A robot's wrist joint has a greased gear next to an open electric motor. Grease must not reach the magnets. We need the partition between them, 12,000 a year, to last as long as the joint.

Take the seat in the housing as z = 0, with the gear toward −z.

- Housing bore: 70 mm. The motor's windings begin 1.5 mm beyond the seat, so nothing may pass z = 0.
- The gear's mounting face lies at z = −2.5 and is clamped against the housing through this part by nine M3 screws on a 64 mm circle, evenly spaced from 20°.
- The joint's peak torque of 28 N m crosses this clamped stack.
- The gear has a flexing diaphragm outside radius 17.2; nothing may stand past z = −2.5 there. Inside that radius there is room to z = −15.
- The motor shaft, 22 mm across, turns at 3,030 rpm. It takes a rotary seal 22 × 28 × 4 mm.

The partition is also a spacer in a bolted stack, so it needs two flat, parallel faces and a true seal bore. Turned 6061-T6 gives both, and the nine 3.4 mm screw holes are drilled afterwards.

The disc is 2.5 mm thick and 69.9 mm across, which centres it in the housing's bore. Screw clamping carries the 28 N m by friction. Shared over nine screws at radius 32, that is only 97 N for each.

The seal is 4 mm wide, more than the disc's thickness. A neck 32 mm across therefore reaches another 2.5 mm into the hollow of the gear, 1.2 mm clear of its flexing wall. The 28 mm seal bore is cut from the motor side. It ends at a 1 mm lip with a 24 mm hole, which stops the seal and leaves 1 mm round the shaft. A chamfer leads the seal in, and another clears the corner of the housing's seat.

CAD program (FreeCAD, mm):

```python
"""Small seal plate. The housing's seat lies at z = -14 here, not at 0; the gear is toward -z."""

import math
import FreeCAD as App
import Part
from FreeCAD import Vector

SLIP = 0.02  # off a shaft's radius, where it slides in or is bonded
LEAD = 0.4  # lead-in chamfers
CLEAR = {3: 3.4, 4: 4.5, 5: 5.5, 6: 6.6}


class SMALL:
    # gear, size 14, with its crossed roller bearing
    gear_r = 35
    seat = -14
    seal_plate = 2.5
    gear_m = 3
    gear_screws = 9
    gear_bolt_r = 32
    # motor and shaft
    land_r = 11
    rear_seal = (14, 4)


def polar(r, degrees, z=0):
    return Vector(r * math.cos(math.radians(degrees)), r * math.sin(math.radians(degrees)), z)


def spaced(count):
    return [(k + 0.5) * 360 / count for k in range(count)]


def turned(outer, inner):
    """Revolves an outline of (r, z). Both chains run upward."""
    points = [Vector(r, 0, z) for r, z in [*outer, *reversed(inner)]]
    section = Part.Face(Part.makePolygon(points + points[:1]))
    return section.revolve(Vector(0, 0, 0), Vector(0, 0, 1), 360)


def holes(places, d, depth):
    """Plain holes, down the -z of each place."""
    return [Part.makeCylinder(d / 2, depth, place, Vector(0, 0, -1)) for place in places]


def gear_bolts(j, z):
    return [polar(j.gear_bolt_r, a, z) for a in spaced(j.gear_screws)]


def seal_plate_outline(j):
    (seal_r, seal_w), r, face = j.rear_seal, j.gear_r - 3 * SLIP, j.seat - j.seal_plate
    low = j.seat - seal_w - 1
    return ([(seal_r + 2, low), (seal_r + 2, face), (r, face), (r, j.seat - 0.6), (r - 0.6, j.seat)],
            [(j.land_r + 1, low), (j.land_r + 1, low + 1), (seal_r, low + 1), (seal_r, j.seat - LEAD), (seal_r + LEAD, j.seat)])


j = SMALL

part = turned(*seal_plate_outline(j))
part = part.cut(holes(gear_bolts(j, j.seat), CLEAR[j.gear_m], j.seal_plate))

result = part
Part.show(result)
```
